A quadcopter's rear rotor is carried on this arm, 380 mm from a vertical M4 pivot, which is the datum; an M4 lock bolt crosses it at 34 mm. The root lies between two plates 30 mm apart and takes an insert that is keyed by a tongue 4.9 mm wide and reaches 2.8 mm into the arm from its end, 12 mm behind the pivot, while a motor pod with a 30 mm round bed grips it from 295 to 322 mm, props its end at 344 mm and keys it with 3.8 mm pegs above and below at 320 mm. The rotor lifts with 20 N and the arm itself may bend 1 mm at most; three motor leads with 5 mm connectors, side by side at 5.5 mm pitch, run inside, and 2,000 arms are needed a year for outdoor use.

The plates and the pod's bed call for a 30 mm outside diameter, which leaves the wall to choose. With 0.8 mm in aluminium 6061-T6 the second moment is about 7,830 mm⁴, and 20 N on 346 mm beyond the lock bends the tube 0.5 mm, half of what is allowed. Stress at the lock holes is about 16 MPa before concentration. The 28.4 mm bore passes the three connectors easily.

It is stock tube, sawn to 356 mm: from 12 mm behind the pivot to the pod's stop. The bolt holes are 4.1 mm, close enough to keep play at the rotor small. A third cross hole, also 4.1 mm, takes the pod's pegs, so the motor can't turn about the arm. A notch 5 mm wide and 3 mm deep in the root end, on one side only, lets the insert go in just one way round.

The model, in CadQuery:

```python
"""Rear arm, drawn upside down: on the quadcopter the notch in its root end faces down."""

import cadquery as cq

TUBE_WALL = 0.8
ARM_D = 30
ARM_BORE = ARM_D - 2 * TUBE_WALL
REAR_REACH = 380
ARM_STUB = 12  # tube behind the pivot
LOCK_PITCH = 34
KEY_W, KEY_L = 5, 3  # a notch in the tube's end clocks the insert
M4_FIT = 4.1
PEG_HOLE_D = 4.1
POD_TUBE_END = 36
POD_PEG_X = 60
reach = REAR_REACH

arm = (
    cq.Workplane("YZ")
    .workplane(offset=-ARM_STUB)
    .circle(ARM_D / 2)
    .circle(ARM_BORE / 2)
    .extrude(ARM_STUB + reach - POD_TUBE_END)
)
lock_holes = (
    cq.Workplane("XY")
    .pushPoints([(0, 0), (LOCK_PITCH, 0)])
    .circle(M4_FIT / 2)
    .extrude(ARM_D, both=True)
)
peg_hole = (
    cq.Workplane("XY")
    .center(reach - POD_PEG_X, 0)
    .circle(PEG_HOLE_D / 2)
    .extrude(ARM_D, both=True)
)
notch = (
    cq.Workplane("XY")
    .center(-ARM_STUB, 0)
    .slot2D(2 * KEY_L, KEY_W)
    .extrude(ARM_D)
)

result = arm.cut(lock_holes).cut(peg_hole).cut(notch)
```
